The outer end of a cart's wheel shaft needs a cover that keeps dust out and grease in. From the housing's outer face, the bearing's outer ring (100 mm, in a bore of the same size) lies 7 mm deep and must be free to move 2 mm outward; the shaft end stands 8 mm proud, with a 75 mm nut around it that reaches 6 mm, and four M8 threads lie on a 120 mm circle at 45°. Nothing may pass the cart's side, 30 mm out, and 80 covers a year are enough.

This cover has to close the housing without clamping the bearing. Its spigot enters only 5 mm of the 7 mm available, which leaves the 2 mm of float. At 99.96 mm it centres the cap in the bearing's own bore.

Inside, an 88 mm pocket clears the nut by 6.5 mm all round, and its roof is 3 mm beyond the shaft end. The roof is 7 mm thick, so the cap stands 18 mm out, well inside the cart's side.

The flange is 140 mm across and 10 mm thick. The raised middle stops at 100 mm, so M8 socket heads sit flat on the 120 mm circle and end level with it.

All faces are round, so it is turned from C45 in two holdings and drilled in a jig. Blackening adds no thickness to speak of on the spigot.

The model, in build123d:

```python
"""Closed cap."""

import math
from build123d import *

SLIP = 0.04
ROLLER = (55, 100, 25)  # 22211: bore, outside, width
BEARING_DEPTH = 32
FLOAT = 2  # the outer bearing floats this far each way; a ring locates the inner one
CAP_D = 140
CAP_T = 10
CAP_BOSS = 100
CAP_H = 18
CAP_INSIDE = 11
CAP_ROOM = 88
CAP_PCD = 120
CAP_SPIGOT = BEARING_DEPTH - ROLLER[2]
CLEAR = {3: 3.4, 4: 4.5, 5: 5.5, 6: 6.6, 8: 9, 10: 11, 12: 13.5, 16: 17.5}


def ring_of(pcd, count, start=0):
    return [(pcd / 2 * math.cos(a), pcd / 2 * math.sin(a)) for a in (math.radians(start + 360 * k / count) for k in range(count))]


def half_section(*corners):
    """The half section of a round piece: each corner is diameter, height and, where it has one, a chamfer."""
    spots, points = [Vector(c[0] / 2, c[1]) for c in corners], []
    for k, (corner, here) in enumerate(zip(corners, spots)):
        near = (spots[k - 1], spots[(k + 1) % len(spots)])
        points += [here + (other - here).normalized() * corner[2] for other in near] if len(corner) > 2 else [here]
    with BuildSketch(Plane.XZ) as section:
        with BuildLine():
            Polyline(*points, close=True)
        make_face()
    return section.sketch


def circles(plane, places, d):
    with BuildSketch(plane) as holes:
        with Locations(*places):
            Circle(d / 2)
    return holes.sketch


def bearing_cap(reach, *inside):
    """Its flange lies on z = 0; the spigot reaches toward the bearing's outer ring."""
    spigot = ROLLER[1] - SLIP
    with BuildPart() as cap:
        revolve(half_section((CAP_ROOM, -reach), (spigot, -reach, 1), (spigot, 0), (CAP_D, 0, 0.5), (CAP_D, CAP_T, 1), (CAP_BOSS, CAP_T),
                             (CAP_BOSS, CAP_H, 2), *inside), Axis.Z)
        extrude(circles(Plane.XY, ring_of(CAP_PCD, 4, 45), CLEAR[8]), amount=CAP_T, mode=Mode.SUBTRACT)
    return cap.part


result = bearing_cap(CAP_SPIGOT - FLOAT, (0, CAP_H), (0, CAP_INSIDE), (CAP_ROOM, CAP_INSIDE))
```
